A jack screw tensions the rubber track of a small crawler by pushing its front wheel forward. This part is the fixed nut that the screw works in, held between two side plates.

- Screw: M16, midway between the plates and parallel to them.
- Plates: 6 mm thick, inner faces 58 mm apart. The part also keeps them at that distance.
- Each plate has two 9 mm holes, 14 mm above and below the screw's axis and 8 mm behind the rear limit of the slider that the screw moves. M8 x 20 screws go in from outside.
- Along the screw there is 17 mm between the moving slider at its rear limit and a spanner window. The part stops the slider there. A lock nut bears on its other face.
- Thrust along the screw: 2.9 kN.
- Mud and water; the screw must still turn after months.
- 120 a year.

The 17 mm of room sets the thickness: 16 mm, which gives the M16 screw a thread as long as its diameter. Both broad faces are plain, one to stop the slider and one to seat the lock nut.

The block spans the plates as a short beam. Thrust of 2.9 kN over 58 mm gives 42 N m in the middle, where the screw's hole leaves 34 of the 50 mm height. That is 29 MPa, low for C45. The height also leaves 7 mm of metal beyond each M8 thread.

Two M8 threads, 17 mm deep, enter each end and take the 14 mm of screw that passes the plate. The ends are milled to 58 mm because they space the plates. The rest comes from a sawn blank. Zinc plating slows rust in the jack thread, but alone it won't keep the screw turning through months of mud and water: the thread must also be packed with waterproof grease when the screw goes in, and greased again at service.

CAD program (OpenSCAD, mm):

```openscad
// Tension block, centred on the origin: the screw runs along x, up is y, and the ends at z = -29 and 29 meet the plates.

$fn = 96;
eps = 0.01;

PITCH = [[3, 0.5], [4, 0.7], [5, 0.8], [6, 1.0], [8, 1.25], [10, 1.5], [12, 1.75], [16, 2.0]];
TAP_DRILL = [[3, 2.5], [4, 3.3], [5, 4.2], [6, 5.0], [8, 6.8], [10, 8.5], [12, 10.2], [16, 14.0]];
DRILL_POINT = 0.3;  // height of a 118 degree point over the drill's diameter
PLATE_IN = 29;
PIN_TAP_DEPTH = 17;
BLOCK_T = 16;
BLOCK_H = 50;
BLOCK_SCREWS = 28;

// How deep the tap drill goes for a blind thread.
function drill_depth(size, depth) = depth + 2 * lookup(size, PITCH);

// The room of a blind tapped hole, from z = 0 down.
module tapped(size, depth) {
    core = lookup(size, TAP_DRILL);
    bottom = drill_depth(size, depth);
    rotate_extrude()
        polygon([
            [0, eps], [size / 2, eps], [size / 2, -depth], [core / 2, -depth],
            [core / 2, -bottom], [0, -bottom - DRILL_POINT * core]
        ]);
}

// The two ends of a piece that lies about z = 0, each looking outward.
module both_faces(half) {
    for (a = [0, 180])
        rotate([a, 0, 0])
            translate([0, 0, half])
                children();
}

module block() {
    difference() {
        cube([BLOCK_T, BLOCK_H, 2 * PLATE_IN], center = true);
        rotate([0, 90, 0])
            cylinder(h = BLOCK_T + 2 * eps, r = 16 / 2, center = true);
        both_faces(PLATE_IN)
            for (y = [-BLOCK_SCREWS / 2, BLOCK_SCREWS / 2])
                translate([0, y, 0])
                    tapped(8, PIN_TAP_DEPTH);
    }
}

block();
```
